Two steel clamps squeeze the lower yoke of a transformer core, but their studs stand beyond its ends, 1040 mm apart. Two bands hold the clamps' middle against the yoke. Design the band; sizes are from the yoke's centre.

- It goes round yoke and clamps together. The yoke's top is at 100 mm and 226 mm wide. The clamps' flange tips are 228 mm out on each side, from 103 mm below to 77 mm above the centre.
- It must press each clamp inwards with about 16 kN.
- Over the yoke, the coil support leaves a groove 44 mm wide and 3 mm high.
- It encircles the yoke's flux, which induces 21 V in any closed turn.
- The core is dried by heat after assembly, then stands in oil at up to 100 °C.
- Yearly need: 400.

A steel strap here would be a shorted turn round the yoke, with 21 V driving current through it. The band is therefore resin-glass tape, which is strong and doesn't conduct. It is wound in place, because the yoke and clamps are already together, and it cures when the core is dried.

Wound tight, it takes the shortest way round: flat under both clamps, up past their flange tips, and over the two top edges of the yoke's widest strips. Upper and lower run both pull on a clamp, so 16 kN needs about 8 kN in the band.

The section is 40 × 2 mm, which gives 8000 N / 80 mm² = 100 MPa. It also fits the groove under the coil support, with 2 mm free on each side and 1 mm above, so the support doesn't press on it.

The part in CadQuery (millimetres):

```python
"""Lower yoke band. Wound with 8 kN through the window, round the yoke and both clamps, it presses them on beside the middle limb."""

import cadquery as cq

BASE_H = 120
FLOOR_T = 8
FLOOR_Z = BASE_H + FLOOR_T
PACKETS = ((200, 113), (190, 124), (175, 135), (155, 144), (135, 150), (110, 154), (80, 157))  # strip width, half depth
CORE_W, CORE_Y = PACKETS[0][0], PACKETS[-1][1]
FOOT_T = 10
FOOT_PAD_T = 3
CUSHION_H = 10
FOOT_Z = FLOOR_Z + CUSHION_H
LOWER_YOKE_Z = FOOT_Z + FOOT_T + FOOT_PAD_T + CORE_W / 2
CLAMP_PAD_T = 3
CLAMP_Y = CORE_Y + CLAMP_PAD_T
LOWER_CLAMP_H, LOWER_CLAMP_W, LOWER_CLAMP_Z = 180, 68, 238
YOKE_BAND_W = 40
YOKE_BAND_T = 2


def taut(corners):
    """Those of the corners, given anticlockwise, that a tape drawn round them touches."""
    for k, (a, b, c) in enumerate(zip(corners[-1:] + corners, corners, corners[1:] + corners)):
        if (b[0] - a[0]) * (c[1] - b[1]) <= (b[1] - a[1]) * (c[0] - b[0]):
            return taut(corners[:k] + corners[k + 1:])
    return corners


def glass_band(corners, width, thickness):
    """Resin-glass tape, wound tight round that outline."""
    plane = cq.Workplane("XY", origin=(0, 0, -width / 2))
    inside = plane.polyline(corners).close().extrude(width)
    return (
        plane.polyline(corners).close()
        .offset2D(thickness, "intersection")
        .extrude(width)
        .cut(inside)
    )


side = [
    *[(half_depth, -width / 2) for width, half_depth in PACKETS],
    *[(CLAMP_Y + LOWER_CLAMP_W, LOWER_CLAMP_Z + way * LOWER_CLAMP_H / 2 - LOWER_YOKE_Z) for way in (-1, 1)],
    *[(half_depth, width / 2) for width, half_depth in PACKETS[::-1]],
]

result = glass_band(taut(side + [(-y, z) for y, z in side[::-1]]), YOKE_BAND_W, YOKE_BAND_T)
```
